The output member of a robot's elbow reducer holds three planet gears and turns the forearm; ten are needed each year. All distances run backwards from plane A, 0.2 mm behind the planets. Their 5 mm pins stand 15 mm from the axis and reach 10 mm in front of A. The input shaft's end runs in a 685 bearing (11 mm outside, 5 mm wide) at 1 to 6 mm. Two 6805 bearings (25 mm bore, 7 mm wide) support the member at 8.5 and at 19 mm, with a spacer between their inner rings and a sleeve behind them. The sleeve ends at the forearm's hub plate, 37.65 mm from A, which has a 6.6 mm centre hole and two 4 mm dowel holes 8.5 mm from the axis. The output torque is 5 N m rated and 7 N m at its peak. In front of the bearings the housing leaves 43 mm across, narrowing to 33 mm from 7 mm on.

Torque comes in at three pins and leaves through two dowels, so I want both in one solid piece, turned from 6061-T6. At the peak each dowel carries 7 / 0.017 = 412 N.

The front is a disc 41 mm across and 6.5 mm thick, with press holes for the planets' pins and an 11 mm seat for the pilot bearing. An 8 mm relief behind that seat keeps the shaft's end and inner ring free. A 28.6 mm collar follows, small enough to touch only the inner ring of the first 6805.

The journal is 24.99 mm, so both bearings slide on. It stops 0.3 mm short of the hub plate. An M6 screw in its end therefore clamps hub, sleeve, rings and spacer against the collar, metal on metal, and not against the journal. The thread is 16 mm deep.

The journal and thread are cut in one chucking and the pilot bearing's seat in a second; the pin holes in both ends follow on the mill.

The part in CadQuery (millimetres):

```python
"""Carrier. Carries the planets' pins and the sun's 685 bearing; two dowels in its end drive the forearm's hub. Plane A is at z = 4.5, and z points to the front."""

import cadquery as cq

PLATE = 6.35
M3, M4, M5, M6 = 3, 4, 5, 6
PITCH = {M3: 0.5, M4: 0.7, M5: 0.8, M6: 1}
BEARINGS = {"6708": (40, 50, 6), "6005": (25, 47, 12), "6805": (25, 37, 7), "608": (8, 22, 7), "688": (8, 16, 5), "685": (5, 11, 5)}
EDGE = 0.3
PRESS = 0.02
G6 = 0.01
MODULE = 1
SUN_TEETH, PLANET_TEETH = 15, 15
PLANET_R = MODULE * (SUN_TEETH + PLANET_TEETH) / 2
PLANET_PIN = 5
GEAR_Z = (4.5, 15.5)
RETAINER_TOP = -2.5
BOSS_TOP = -4
CARRIER_D = 41
COLLAR_D = 28.6
HUB_BACK = -39.5
HUB_PIN = 4
HUB_PIN_R = 8.5
HUB_FRONT = HUB_BACK + PLATE


def level(z):
    return cq.Workplane("XY", origin=(0, 0, z))


def boss(d, z0, z1):
    return level(z0).circle(d / 2).extrude(z1 - z0)


def cone(d, z, into, depth):
    """A 90 degree mouth, d across in the face at z; into is +1 or -1, the way into the piece."""
    return cq.Solid.makeCone(d / 2, d / 2 - depth, depth, cq.Vector(0, 0, z), cq.Vector(0, 0, into))


def blind_hole(d, z, into, depth):
    """It ends in the drill's point."""
    end = z + into * depth
    point = cq.Solid.makeCone(d / 2, 0, 0.3 * d, cq.Vector(0, 0, end), cq.Vector(0, 0, into))
    return boss(d, z, end).union(cq.Workplane(obj=point))


def blind_tap(size, z, into, depth):
    """A tapped hole that ends in the tap drill's hole and point."""
    drilled = blind_hole(size - PITCH[size], z, into, depth + 3 * PITCH[size])
    return boss(size, z, z + into * depth).union(drilled)


def turned(d, z0, z1):
    """One step of the turned outside, with its lower corner broken."""
    return boss(d, z0, z1).faces("<Z").edges().chamfer(EDGE)


PILOT_BEARING_Z = GEAR_Z[0] - 6
CARRIER = [(25 - G6, HUB_FRONT + 0.3, BOSS_TOP), (COLLAR_D, BOSS_TOP, RETAINER_TOP + 0.5), (CARRIER_D, RETAINER_TOP + 0.5, GEAR_Z[0])]
CARRIER_TAP = 16
CARRIER_RELIEF = 8
PIN_DEPTH = 7.5
HUB_PIN_DEPTH = 10.5

low = CARRIER[0][1]
shaft, collar, flange = [turned(*step) for step in CARRIER]
flange = flange.faces(">Z").edges().chamfer(EDGE)

hub_pins = level(low).polarArray(HUB_PIN_R, 90, 360, 2).circle((HUB_PIN - PRESS) / 2).extrude(HUB_PIN_DEPTH)
planet_pins = level(GEAR_Z[0]).polarArray(PLANET_R, 0, 360, 3).circle((PLANET_PIN - PRESS) / 2).extrude(-PIN_DEPTH)

result = (
    shaft.union(collar)
    .union(flange)
    .cut(hub_pins)
    .cut(boss(BEARINGS["685"][1] - PRESS / 2, PILOT_BEARING_Z, GEAR_Z[0]))
    .cut(cq.Workplane(obj=cone(BEARINGS["685"][1] + 2 * EDGE, GEAR_Z[0], -1, EDGE)))
    .cut(boss(CARRIER_RELIEF, PILOT_BEARING_Z - 2, GEAR_Z[0]))
    .cut(planet_pins)
    .cut(blind_tap(M6, low, 1, CARRIER_TAP))
)
```
